- Spreads the clamp of an M6 button-head screw on the visible metalwork of a wearable suit.
- The same screw, M6 × 14 with a head 10.5 across and 3.3 high, is used at every place.
- Four places at the hips: on a 6 mm aluminium bracket whose ends are rounded to 11.5 radius about the screw. Behind it is a 6 mm threaded plate, and the screw must not stand out behind that plate.
- Two on the shoulders: on a 2 mm aluminium plate over a 10 mm long threaded insert. A strap slot begins 14 from the screw's axis.
- Bare skin, sweat and cloth touch it.
- Thirty a year.

One washer has to suit two stacks with one screw, and that fixes the thickness under the head. With 2 mm there, the hip stack would be 2 + 6 + 6 = 14 mm, so the screw would fill the thread and, at nominal sizes, end flush. On the shoulder it would pass 2 + 2 mm and leave 10 for the insert.

Flush leaves nothing for tolerance, though: a 14 mm screw may be 0.35 mm longer, and then stands out behind the hip plate, by more if the plates are thin. So the floor under the head is 3 mm, and the hip stack 3 + 6 + 6 = 15 mm. The screw ends 1 mm inside the plate, with 5 mm of thread at the hip and 9 mm in the insert. The longest screw still ends 0.65 mm inside, which is left for thin plates.

A plain 3 mm disc would do that, but would leave the whole head standing out. So the washer is 5 mm thick and has a cup 17 mm across and 2 mm deep, and only 1.3 mm of the head rises above the rim.

The outside is 23 mm, the same as the bracket's end, and it stays 2.5 mm clear of the strap slot. The outer upper edge has a 0.5 mm chamfer for cloth and skin. The mouth of the cup lies at the same height and could scratch if it were left sharp, so it has a 0.5 mm chamfer too.

It is turned from 304 bar, which stands sweat without a coating, then parted off and faced on its seat.

The part in CadQuery (millimetres):

```python
"""Ringed washer."""

import cadquery as cq

CLEAR = {4: 4.5, 5: 5.5, 6: 6.6, 8: 9}
RINGED_D = 23
RINGED_T = 5  # leaves a floor of 3 under the head, so that the screw ends inside the hip plate
RINGED_CUP = (17, 2)

washer = (
    cq.Workplane("XY")
    .circle(RINGED_D / 2)
    .extrude(RINGED_T)
    .faces(">Z")
    .workplane()
    .cboreHole(CLEAR[6], RINGED_CUP[0], RINGED_CUP[1])
    .faces(">Z")
    .edges()
    .chamfer(0.5)  # the outer edge and the mouth of the cup
)

result = washer
```
